- Links two cranks, one on each side of a walking toy, so that both always point the same way.
- It turns in 2.3 mm holes in two wooden walls. From the shaft's middle, each wall reaches from 16 to 18.5 mm.
- The cranks' moulded hubs begin at 18.8 mm and can take a shaft as far as 26 mm. Their sockets will be shaped to suit this part.
- A leg hangs on each crank, its mid-plane 31.25 mm from the middle. Worst load there: 1 N across the shaft, at up to 230 rpm.
- It is pushed through both walls after they are screwed together. The cranks are then pressed on at home, with no way to measure an angle.
- Indoors, handled by children; 100,000 a year.

Since the shaft goes in through finished walls, it can have no head or shoulder. It is a straight 2 mm rod, 50 mm long, cut from C10C wire, pointed, and nickel-plated against rust. In the 2.3 mm holes it runs with 0.3 mm play.

A flat at each end times the cranks. Both flats face the same side, 0.6 mm from the axis, and are ground after the rod is cut. Each is 6.5 mm long, so with the shaft centred it stops level with the wall's outer face: the bearing stays round, and the crank's whole grip has a flat.

The weakest section is where the flat starts. There 1 N × 12.8 mm on 0.55 mm³ gives 23 MPa, which is little for steel.

Both ends have 0.2 mm chamfers, to find the holes and start in the sockets. The wire is also knurled near both ends when it is cut, which helps the cranks to hold.

The model, in build123d:

```python
"""Idler shaft."""

from build123d import *

ROD_D, ROD_CHAMFER = 2, 0.2
SHAFT_LENGTH = 50
FLAT_AT, FLAT_LENGTH = 0.6, 6.5  # flats at both ends of a shaft time the cranks


def rod(length):
    """Along z, about its middle."""
    with BuildPart() as blank:
        Cylinder(ROD_D / 2, length)
        chamfer(blank.edges().filter_by(GeomType.CIRCLE), ROD_CHAMFER)
    return blank.part


blank = rod(SHAFT_LENGTH)
with BuildPart() as shaft:
    add(blank)
    with Locations(*[(FLAT_AT + ROD_D / 2, 0, end * SHAFT_LENGTH / 2) for end in (-1, 1)]):
        Box(ROD_D, ROD_D, 2 * FLAT_LENGTH, mode=Mode.SUBTRACT)

result = shaft.part
```
